A cover is needed for the cable side of a detector bracket on an X-ray stand. The bracket's rear plate is 140 mm wide. With the detector's tilt axis as datum, across and up the plate, there is an opening of 76 x 90 mm on the axis, and an electronics unit of 56 x 62 mm, 34 mm high with its screws, centred 12 mm to the left and 94 mm up. Two posts with M4 threads stand 75 mm high: one 52 mm left and 120 mm up, one 52 mm right and 64 mm down. As the arm swings, the lift column passes 133 mm behind the plate. The cover bears no load, is wiped daily and comes off for service. We need 120 a year.

The cover must close over the opening, the unit and both posts, so it spans from 80 mm below the tilt axis to 135 mm above it. That makes a box of 136 x 215 mm, centred 28 mm up, which stays 2 mm inside each edge of the bracket.

It is a five-sided tray, laser-cut from 1.5 mm DC01, folded on the brake, welded shut and ground smooth at its four corners, and powder-coated for wiping. A moulded cover would need a tool that 120 pieces a year would hardly repay.

The posts set the depth. The tray's floor rests on their ends, 75 mm from the plate, so it is 76.5 mm deep outside and its rim just reaches the plate. That leaves more than 50 mm to the passing column.

Only two M4 screws hold it, through 4.5 mm holes in opposite corners. They are far enough apart to stop it from turning, and the rim on the plate steadies the rest.

The part in CadQuery (millimetres):

```python
"""Rear box. Built lying on its back: z runs from its outer face to the bracket's plate. The origin is the box's middle, 28 above the tilt axis; x runs to the right and y down the plate."""

import math

import cadquery as cq

CLEAR = {3: 3.4, 4: 4.5, 5: 5.5, 6: 6.6, 8: 9, 10: 11, 12: 13.5}
COVER_T = 1.5
WELD_GAP = 0.2
HEAD_PIVOT = (32, 14)  # only the second counts here: the tilt axis lies this far below the arm's middle
AXIS_W = -HEAD_PIVOT[1]
LEG_U = (935, 1075)
PIVOT_U = sum(LEG_U) / 2
REAR_BOX, REAR_BOX_W, REAR_POST_L = (136, 215), AXIS_W + 28, 75
REAR_BOX_POSTS = [(PIVOT_U - 52, AXIS_W + 120), (PIVOT_U + 52, AXIS_W - 64)]


def bend(plane, half, reach, t):
    """The floor with a round of radius t along two opposite sides. half is the flat's half width in the plane, reach its half length across it."""
    s = math.sqrt(0.5)
    return (
        cq.Workplane(plane)
        .moveTo(-half, 0)
        .lineTo(half, 0)
        .threePointArc((half + 2 * t * s, 2 * t - 2 * t * s), (half + 2 * t, 2 * t))
        .lineTo(half + t, 2 * t)
        .threePointArc((half + t * s, 2 * t - t * s), (half, t))
        .lineTo(-half, t)
        .threePointArc((-half - t * s, 2 * t - t * s), (-half - t, 2 * t))
        .lineTo(-half - 2 * t, 2 * t)
        .threePointArc((-half - 2 * t * s, 2 * t - 2 * t * s), (-half, 0))
        .close()
        .extrude(reach, both=True)
    )


def tray(length, width, height, t):
    """A folded box on z = 0, open at the top."""
    x, y = length / 2 - 2 * t, width / 2 - 2 * t
    box = bend("YZ", y, x, t).union(bend("XZ", x, y, t))
    reach = x + 2 * t
    side_wall = [(-x, 2 * t), (x, 2 * t), (reach, 4 * t), (reach, height), (-reach, height), (-reach, 4 * t)]
    for side in (width / 2 - t, -width / 2):
        box = box.union(cq.Workplane("XZ").workplane(offset=side).polyline(side_wall).close().extrude(t))
    reach = y + t - WELD_GAP
    end_wall = [(-y, 2 * t), (y, 2 * t), (reach, 3 * t), (reach, height), (-reach, height), (-reach, 3 * t)]
    for end in (length / 2 - t, -length / 2):
        box = box.union(cq.Workplane("YZ").workplane(offset=end).polyline(end_wall).close().extrude(t))
    return box


posts = (
    cq.Workplane("XY")
    .pushPoints([(u - PIVOT_U, REAR_BOX_W - w) for u, w in REAR_BOX_POSTS])
    .circle(CLEAR[4] / 2)
    .extrude(COVER_T)
)

result = tray(*REAR_BOX, REAR_POST_L + COVER_T, COVER_T).cut(posts)
```
